Optical filters in an analyzer are changed through a round port, which has to be shut against light and dust the rest of the time. The port is 17 mm in diameter with a 0.5 mm chamfer, in the flat top of an aluminium block. A turning drum lies 10 mm below that face and must not be touched. On the face, a sensor stands 11.5 mm to one side of the port's axis. The part is taken out with finger and thumb, without tools, a few times a year, and must not fall out in transport. The block runs warm from a lamp. 1,000 machines a year need one each.

A plug with an O-ring shuts light and dust out and holds by its own squeeze, so no thread or catch is needed. I turn it from black acetal bar: it is opaque, slides well in aluminium, and a simple round part does not justify a mould.

The plug is 16.9 mm in diameter and 5 mm deep, which leaves 5 mm to the drum. Its groove, 14.6 mm in diameter and 2 mm wide, leaves 1.2 mm for a 1.5 mm cord, a squeeze of 20 per cent.

A 20 mm flange rests on the face and covers the port's chamfer. Its 10 mm radius clears the sensor by 1.5 mm. Above it a waist of 14 mm leads to a 20 mm head, so finger and thumb pull under an edge instead of pinching a smooth cylinder. The whole stands 10 mm above the face.

CAD program (CadQuery, mm):

```python
"""Filter cover. A plug that its O-ring holds; finger and thumb take it under its head. z = 0 is the aluminium block's flat top."""

import cadquery as cq

FILTER_PORT, FILTER_COVER = (17, 126), (20, 10)  # the port's diameter, and its place in the machine, which is not used here; the cover's diameter and height
LEAD_IN = 0.5

(port_d, _), (d, high) = FILTER_PORT, FILTER_COVER
plug_r, groove_r = (port_d - 0.1) / 2, (port_d - 2.4) / 2
head_r, grip_r = d / 2, (d - 6) / 2

plug = (
    cq.Workplane("XZ")
    .moveTo(0, -5)
    .lineTo(plug_r, -5)
    .lineTo(plug_r, -3.5)
    .lineTo(groove_r, -3.5)
    .lineTo(groove_r, -1.5)
    .lineTo(plug_r, -1.5)
    .lineTo(plug_r, 0)
    .lineTo(head_r, 0)
    .lineTo(head_r, 1.5)
    .lineTo(grip_r, 1.5)
    .lineTo(grip_r, high - 3.5)
    .lineTo(head_r, high - 3.5)
    .lineTo(head_r, high)
    .lineTo(0, high)
    .close()
    .revolve(360, (0, 0), (0, 1))
    .faces("<Z or >Z")
    .edges()
    .chamfer(LEAD_IN)
)

result = plug
```
